This cover closes the rear of a rotary actuator's stop housing and carries two position switches that can be set anywhere round it, 20,000 a year at up to 60 °C. At its front face the housing, 34 mm across, has three notches, 7 mm wide and 3.4 mm deep, with M2.5 threads on a 14.5 mm radius, and bolt heads come level with the cover's face out to 11.1 mm; a magnet turns within 7.0 mm radius as far as 14.3 mm behind the face. The switch holders ride on an 18.5 mm drum from 4.1 mm back, each clamped with about 400 N by a nut 7.4 mm long, centred 20 mm back, that lies 4.9 to 7.5 mm from the axis and pulls outward on both edges of a 3.8 mm all-round gap centred at 20.6 mm; beyond the gap a separate end cap is to be carried 25.7 mm back, by a 2.2 mm tapping screw.

Because the gap runs all round, the drum can't reach the end cap. A 9.2 mm post in the middle carries it instead, 0.3 mm inside the nuts, and ends in a 4.8 mm boss with a 1.75 mm pilot for the screw. The drum's rim forms the front edge of the gap.

A 1.2 mm floor separates the magnet from the nuts and clears the magnet's end by 0.6 mm. The drum's wall is 1.6 mm, and the post is hollow where its length allows, so sections stay even in the mould.

Three tabs, 6.7 mm wide and 3.5 mm high, sit on the notch floors, with a screw through each, and keep the flange 0.1 mm off the housing's rim. The face is sunk 0.6 mm out to 11.4 mm radius, so the bolt heads clear it at any setting. The 4 mm flange is cored to 1.8 mm. Glass-filled PBT keeps the clamped rim stiff at 60 °C.

The model, in CadQuery:

```python
"""Base cover. Flange and drum. The slot nuts run in the track between the drum's rim and the post, which carries the end cover.
Origin on the front face, with Z forward into the housing and X through a tab.
Levels named Z_... count instead from the actuator's mounting face, 38 mm further forward."""

from math import radians, tan
import cadquery as cq

BODY_D = 34
BODY_L = 20
BOLT_R = 14.5
EDGE = 0.5
LEAD_IN = 0.3
ADJUSTER_L = 18
RIM_GAP = 0.1
HEAD_NOTCH_W = 6
TAB_NOTCH_DEPTH = 3.5
Z_COVER = -BODY_L - ADJUSTER_L
UNIT_L, FLANGE_T, FLANGE_WALL, FLANGE_RIM, COVER_DRAFT = 29, 4, 1.8, 1.6, 0.5
TAB_W, TAB_IN_R, COVER_HOLE, COVER_NOTCH_DEPTH = 6.7, 11.9, 2.8, 2.3
DRUM_D, DRUM_WALL, BOLT_ROOM, BOLT_ROOM_R = 18.5, 1.6, 0.6, 11.4  # wall and room for the housing's bolt heads
Z_SLOT, SLOT_W = -58.6, 3.8  # between the two covers, open all round
Z_FLOOR, FLOOR_T = -54.1, 1.2  # the drum's floor, between magnet and nuts
POST_D, Z_POST, POST_WALL, BOSS_D, BOSS_PILOT = 9.2, -59.6, 1.5, 4.8, 1.75
CAP_T = 3.3
Z_CAP = Z_COVER - UNIT_L + CAP_T


def slope(angle):
    return tan(radians(angle))


def revolved(points):
    """Half a section, as (radius, z), revolved about Z; a third number rounds that corner."""
    sketch = cq.Sketch().polygon([p[:2] for p in points + points[:1]])
    for u, v, radius in (p for p in points if len(p) == 3):
        sketch = sketch.reset().vertices(cq.selectors.NearestToPointSelector((u, v, 0))).fillet(radius)
    return cq.Workplane("XZ").placeSketch(sketch.reset()).revolve(360, (0, 0, 0), (0, 1, 0))


def notches(width, centre_r, z):
    """Round-ended notches that open outward."""
    return (
        cq.Workplane("XY", origin=(0, 0, z))
        .polarArray(centre_r + width / 2, 0, 360, 3)
        .slot2D(2 * width, width)
    )


R = BODY_D / 2


def drum_r(z):
    """The drum's outer radius at a level counted from the actuator's mounting face."""
    return DRUM_D / 2 + (z - Z_COVER + FLANGE_T) * slope(COVER_DRAFT)


NUT_R = drum_r(Z_SLOT) - DRUM_WALL
DRUM_END, DRUM_FLOOR, POST_END, BOSS_END = (z - Z_COVER for z in (Z_SLOT + SLOT_W / 2, Z_FLOOR, Z_POST, Z_CAP))


def drum_room():
    """The room over the housing's bolt heads, the magnet's room and the hollow of the post, in the base cover's own coordinates."""
    roof, hollow = DRUM_FLOOR + FLOOR_T, POST_D / 2 - POST_WALL
    return revolved([(0, 0), (BOLT_ROOM_R, 0), (BOLT_ROOM_R, -BOLT_ROOM), (drum_r(Z_COVER) - DRUM_WALL, -BOLT_ROOM),
                     (drum_r(Z_COVER + roof) - DRUM_WALL, roof, LEAD_IN), (hollow, roof, LEAD_IN),
                     (hollow - 0.1, POST_END + POST_WALL, LEAD_IN), (0, POST_END + POST_WALL)])


floor, rim = FLANGE_WALL - FLANGE_T, drum_r(Z_COVER + DRUM_END)

coring = (
    cq.Workplane("XY")
    .circle(R - FLANGE_RIM)
    .circle(DRUM_D / 2)
    .extrude(floor)
    .cut(notches(HEAD_NOTCH_W + 2 * FLANGE_RIM, BOLT_R, 0).extrude(floor))
)

tabs = (
    cq.Workplane("XY")
    .polarArray(BOLT_R, 0, 360, 3)
    .rect(2 * (BOLT_R - TAB_IN_R), TAB_W)
    .extrude(TAB_NOTCH_DEPTH, taper=1)
    .intersect(cq.Workplane(obj=cq.Solid.makeCone(
        R - RIM_GAP, R - RIM_GAP - TAB_NOTCH_DEPTH * slope(1), TAB_NOTCH_DEPTH)))
)

body = revolved([(0, 0), (R - RIM_GAP, 0), (R - RIM_GAP - FLANGE_T * slope(1), -FLANGE_T), (DRUM_D / 2, -FLANGE_T), (rim, DRUM_END, LEAD_IN),
                 (NUT_R + LEAD_IN, DRUM_END), (NUT_R, DRUM_END + LEAD_IN), (NUT_R, DRUM_FLOOR), (POST_D / 2, DRUM_FLOOR, LEAD_IN),
                 (POST_D / 2 - 0.1, POST_END, EDGE), (BOSS_D / 2, POST_END, EDGE), (BOSS_D / 2, BOSS_END + LEAD_IN),
                 (BOSS_D / 2 - LEAD_IN, BOSS_END), (0, BOSS_END)])

pilot = cq.Workplane("XY").circle(BOSS_PILOT / 2).extrude(UNIT_L, both=True)
holes = (
    cq.Workplane("XY")
    .polarArray(BOLT_R, 0, 360, 3)
    .circle(COVER_HOLE / 2)
    .extrude(FLANGE_T, both=True)
)

result = (
    body.union(tabs)
    .cut(drum_room())
    .cut(coring)
    .cut(pilot)
    .cut(notches(HEAD_NOTCH_W, BOLT_R, -FLANGE_T).extrude(COVER_NOTCH_DEPTH))
    .cut(holes)
)
```
